A transceiver's housing must touch all four walls of its metal cage to close the gap against radiation. Cage: 14 ±0.1 x 8.95 ±0.15 mm. Each wall needs 4 to 9 N, within 10 mm of the cage's mouth, and the width over the free contacts is 14.55 at most.

The housing has a waist from x 0 (the mouth) to 9.95, measuring 13.39 x 8.35 with corners of radius 0.4, 0.08 deep at the sides and 0.1 on belly and back. Nothing may stand proud at its rear edge. On the belly a latch keeps the middle: y ±3.05 to x 4.9, ±2.6 to x 8.65, then ±1.5. Pockets 0.4 deep are open in the waist: at mid-height of each side, x 5.25 to 6.35, 1.7 high; and on the belly, x 6.9 to 8.6, y ±4.7 to ±5.8. Two more, 0.7 deep, lie at x 8.65 to 9.95, y ±1.4 to ±2.7. The module slides in rear end first. 500,000 a year.

A waist 0.08 mm deep leaves room for very thin strip: 301 spring steel, 0.07 mm, from a progressive die. The ring is open at the belly, so it springs over the housing from the rear. Two end tabs and four tongues are then bent into the pockets.

The fingers grow forward from a band at x 4.3, or 5.9 on the back, so the cage meets their rising side first and the tips can't snag. Each side has four of 1.6 mm, and the belly two of 1.35 on either side of the latch. They arch to 14.54 mm over the crests.

In the widest cage a side crest is pushed in by 0.22 mm. The tip would then travel about 0.4, but has 0.23 to the waist, so it lands and stiffens the finger.

The height scatters more, so the back's six fingers are longer and rise less steeply. I estimate 4 to 9 N a wall, with stress near 1000 MPa in the tightest cage. Both must be tested.

The part in CadQuery (millimetres):

```python
"""EMI collar. Its two end tabs and four tongues are pressed into their pockets after it is slid on."""

from math import cos, radians, sin, tan
import cadquery as cq

WIDTH = 13.55
HEIGHT = 8.55
HALF = WIDTH / 2
BACK = 2.1  # z of the housing's back, opposite the latch; the belly is up
BELLY, MIDDLE = BACK + HEIGHT, BACK + HEIGHT / 2
COLLAR_T = 0.07
COLLAR_R = 0.4
COLLAR_X = (4.3, 9.75)
WAIST = 0.1
SIDE_WAIST = 0.08
COLLAR_HALF, COLLAR_LOW, COLLAR_TOP = HALF - SIDE_WAIST, BACK + WAIST, BELLY - WAIST  # its inside
FINGER_TIP, FINGER_FLAT, FINGER_FALL, FINGER_R, FINGER_GAP = 0.3, 0.2, 12, 1.5, 0.3
ARCH = (COLLAR_X[0], 1.75, 13)  # x of a finger's root and of its crest, and the angle at which it rises
SIDE_FINGERS, BELLY_FINGERS, BELLY_FINGERS_Y = (4, 1.6), (2, 1.35), 4.7  # count and width
BACK_FINGERS, BACK_ARCH = (6, 1.6), (5.9, 2.7, 10.5)  # longer and softer, to take up the scatter of the cage's height
FLANGE_Y, FLANGE_STEP_X = (3.2, 2.7), 5
END_TAB_X, END_TAB_Y, END_TAB_DROP, END_TAB_FLAT = 8.75, 1.9, 0.7, 1.5
BELLY_LANCE, SIDE_LANCE = (7.75, 4.8), (6.25, MIDDLE)  # the middle of each tongue's root
LANCE_W, LANCE_L, LANCE_ANGLE, LANCE_GAP, LANCE_ROOT = 1.5, 0.9, 25, 0.25, 0.2


def strip(workplane, path, thickness, radius):
    """The section of sheet whose middle follows a path, with bends of this inside radius."""
    half, bend = thickness / 2, radius + thickness / 2
    there = [cq.Vector(u, v, 0) for u, v in path]
    section = workplane
    # up the left side of the path, then back along the other
    for course in (there, there[::-1]):
        runs = [(b - a).normalized() for a, b in zip(course, course[1:])]
        normals = [cq.Vector(-d.y, d.x, 0) for d in runs]
        start = course[0] + normals[0] * half
        if course is there:
            section = section.moveTo(start.x, start.y)
        else:
            section = section.lineTo(start.x, start.y)
        for i, corner in enumerate(course[1:-1]):
            d1, d2, n1, n2 = runs[i], runs[i + 1], normals[i], normals[i + 1]
            turn = 1 if d1.cross(d2).z > 0 else -1
            reach = bend * tan(d1.getAngle(d2) / 2)
            centre = corner - d1 * reach + n1 * (turn * bend)
            a = corner - d1 * reach + n1 * half
            m = centre + (n1 + n2).normalized() * (half - turn * bend)
            b = corner + d2 * reach + n2 * half
            section = section.lineTo(a.x, a.y).threePointArc((m.x, m.y), (b.x, b.y))
        end = course[-1] + normals[-1] * half
        section = section.lineTo(end.x, end.y)
    return section.close()


def block(xs, ys, zs):
    sizes = [b - a for a, b in (xs, ys, zs)]
    return cq.Workplane("XY", origin=(xs[0], ys[0], zs[0])).box(*sizes, centered=False)


def finger_row(count, width):
    """The middles of a row of fingers, about its own middle."""
    return [(k - (count - 1) / 2) * (width + FINGER_GAP) for k in range(count)]


def make_fingers(count, width, root, crest_x, rise):
    """A row of arched fingers; z = 0 is the middle of the collar's wall, and z points outward."""
    crest = (root - FINGER_FLAT - crest_x) * tan(radians(rise))
    tip = crest - (crest_x - FINGER_TIP) * tan(radians(FINGER_FALL))
    arch = [(root, 0), (root - FINGER_FLAT, 0), (crest_x, crest), (FINGER_TIP, tip)]
    section = strip(cq.Workplane("XZ", origin=(0, width / 2, 0)), arch, COLLAR_T, FINGER_R)
    finger = section.extrude(width).val()
    return cq.Compound.makeCompound([finger.moved(cq.Location((0, y, 0))) for y in finger_row(count, width)])


tabs_set = True

t = COLLAR_T
y, top, low = COLLAR_HALF + t / 2, COLLAR_TOP + t / 2, COLLAR_LOW - t / 2
if tabs_set:
    end_tab = [(END_TAB_Y, BELLY - END_TAB_DROP), (END_TAB_Y, top)]
    dip = radians(LANCE_ANGLE)
    tongue_path = [(-LANCE_ROOT, 0), (0, 0), (LANCE_L * cos(dip), -LANCE_L * sin(dip))]
else:
    end_tab = [(END_TAB_FLAT, top)]
    tongue_path = [(-LANCE_ROOT, 0), (LANCE_L, 0)]
tongue = strip(cq.Workplane("XZ", origin=(0, LANCE_W / 2, 0)), tongue_path, t, COLLAR_R).extrude(LANCE_W).val()
side = end_tab + [(y, top), (y, low)]
back_slits = finger_row(BACK_FINGERS[0] + 1, BACK_FINGERS[1])
rows = [(cq.Plane((0, 0, low), (1, 0, 0), (0, 0, -1)), BACK_FINGERS, BACK_ARCH)]
lances = []  # each tongue points along x of its plane
for s in (1, -1):
    rows += [(cq.Plane((0, s * y, MIDDLE), (1, 0, 0), (0, s, 0)), SIDE_FINGERS, ARCH),
             (cq.Plane((0, s * BELLY_FINGERS_Y, top), (1, 0, 0), (0, 0, 1)), BELLY_FINGERS, ARCH)]
    lances += [cq.Plane((SIDE_LANCE[0], s * y, SIDE_LANCE[1]), (-1, 0, 0), (0, s, 0)),
               cq.Plane((BELLY_LANCE[0], s * BELLY_LANCE[1], top), (0, s, 0), (0, 0, 1))]

collar = strip(
    cq.Workplane("YZ", origin=(COLLAR_X[0], 0, 0)), side + [(-u, v) for u, v in reversed(side)], t, COLLAR_R
).extrude(COLLAR_X[1] - COLLAR_X[0])
for x, half in zip((FLANGE_STEP_X, END_TAB_X), FLANGE_Y):
    collar = collar.cut(block((0, x), (-half, half), (MIDDLE, BELLY)))
collar = collar.cut(
    block((0, BACK_ARCH[0]), (back_slits[0] - FINGER_GAP / 2, back_slits[-1] + FINGER_GAP / 2), (0, MIDDLE))
)

for plane, (count, width), arch in rows:
    collar = collar.union(cq.Workplane(obj=make_fingers(count, width, *arch).moved(cq.Location(plane))))
    slits = back_slits if arch is BACK_ARCH else finger_row(count - 1, width)
    slit_ends = (
        cq.Workplane(plane)
        .pushPoints([(arch[0], slit) for slit in slits])
        .circle(FINGER_GAP / 2)
        .extrude(t, both=True)
    )
    collar = collar.cut(slit_ends)

window_l = LANCE_ROOT + LANCE_L + LANCE_GAP
for plane in lances:
    window = (
        cq.Workplane(plane)
        .center(window_l / 2 - LANCE_ROOT, 0)
        .rect(window_l, LANCE_W + 2 * LANCE_GAP)
        .extrude(t, both=True)
    )
    collar = collar.cut(window).union(cq.Workplane(obj=tongue.moved(cq.Location(plane))))

result = collar
```
